A servo motor drives a robot's elbow through three gear stages. This wheel is the first one after the motor's pinion.

- Motor pinion: 16 teeth, module 1, pressure angle 25°, profile shift +0.3, 10 mm wide; 45 mm between centres.
- Motor torque: 2.6 N m rated, 7 N m peak, reversing. The wheel turns at up to 720 rpm in oil.
- Its shaft: ground seat 16.032 mm across and 8.5 mm long, from a shoulder.
- A taper roller bearing's inner ring stands 9 mm from that shoulder and must be backed by the wheel. It may be touched only inside 25 mm diameter, as its cage turns outside that.
- The casting's wall is level with that ring's face, and the teeth must stay clear of it.
- Yearly need: 1,000.

Two jobs meet here: passing torque and holding a bearing in place. The centre distance gives 74 teeth, and a shift of −0.3 matches the pinion.

The tooth force is small, 7 / 0.008 = 875 N at the peak, so a 7 mm face is enough and keeps the wheel light at motor speeds. The remaining 2 mm to the bearing is a boss of 22 mm diameter. It presses on the inner ring inside the cage, and holds the teeth 2 mm off the wall.

The bore is ground to 16 mm and shrunk onto the seat with 0.032 mm of interference. It should hold about 80 N m, against 7 × 74/16 = 32 N m, so no key is needed. The steel is 16MnCr5, turned, hobbed, case hardened and ground on the flanks. At this size bar stock serves as the blank.

The model, in FreeCAD:

```python
"""Elbow first wheel."""

import math
import FreeCAD as App
import Part
from FreeCAD import Vector


def polar(radius, angle, level=0):
    return Vector(radius * math.cos(math.radians(angle)), radius * math.sin(math.radians(angle)), level)


def tip(module, count, shift):
    return module * (count + 2 + 2 * shift)


LEAD_IN = 0.5
SHIFT = 0.3
PRESSURE_ANGLE = 25
BACKLASH = 0.04  # of a mesh; axis 1 loses 2 arcmin when it reverses, so a point repeats within 0.05 mm only when it is neared the same way

module, count, shift = 1, 74, -SHIFT
width = 7
bore = 16
boss_d, boss_l = 22, 2


def tooth_angle(module, count, shift, radius, pressure=PRESSURE_ANGLE, play=BACKLASH):
    """Half the angle that an involute tooth fills at that radius."""
    pitch, alpha = module * count / 2, math.radians(pressure)
    there = math.acos(min(pitch * math.cos(alpha) / radius, 1))
    return math.degrees((math.pi / 2 + 2 * shift * math.tan(alpha) - play / 2 / module) / count + math.tan(alpha) - alpha - math.tan(there) + there)


# The turned blank, with a lead-in on each proud corner
r, boss_r, bore_r = tip(module, count, shift) / 2, boss_d / 2, bore / 2
height = width + boss_l
points = [
    (r - LEAD_IN, 0), (r, LEAD_IN), (r, width - LEAD_IN), (r - LEAD_IN, width),
    (boss_r, width), (boss_r, height - LEAD_IN), (boss_r - LEAD_IN, height),
    (bore_r + LEAD_IN, height), (bore_r, height - LEAD_IN), (bore_r, LEAD_IN), (bore_r + LEAD_IN, 0),
]
profile = Part.Face(Part.makePolygon([Vector(x, 0, z) for x, z in points + points[:1]]))
blank = profile.revolve(Vector(0, 0, 0), Vector(0, 0, 1), 360)
blank.rotate(Vector(0, 0, 0), Vector(0, 0, 1), 180 / count)  # the seam lies in a tooth gap

# The toothed outline, a little longer than the blank at both ends
root, top = module * (count / 2 - 1.25 + shift), r + 0.05 * module
radii = [root, (root + top) / 2, top]
flanks = [[polar(radius, 360 * k / count + way * tooth_angle(module, count, shift, radius), -1) for radius in radii]
          for k in range(count) for way in (-1, 1)]
edges = []
for k, (flank, after) in enumerate(zip(flanks, flanks[1:] + flanks[:1])):
    if k % 2:
        edges += [Part.Arc(*flank[::-1]).toShape(), Part.LineSegment(flank[0], after[0]).toShape()]
    else:
        edges += [Part.Arc(*flank).toShape(), Part.LineSegment(flank[-1], after[-1]).toShape()]
teeth = Part.Face(Part.Wire(edges)).extrude(Vector(0, 0, height + 2))

result = blank.common(teeth)
Part.show(result)
```
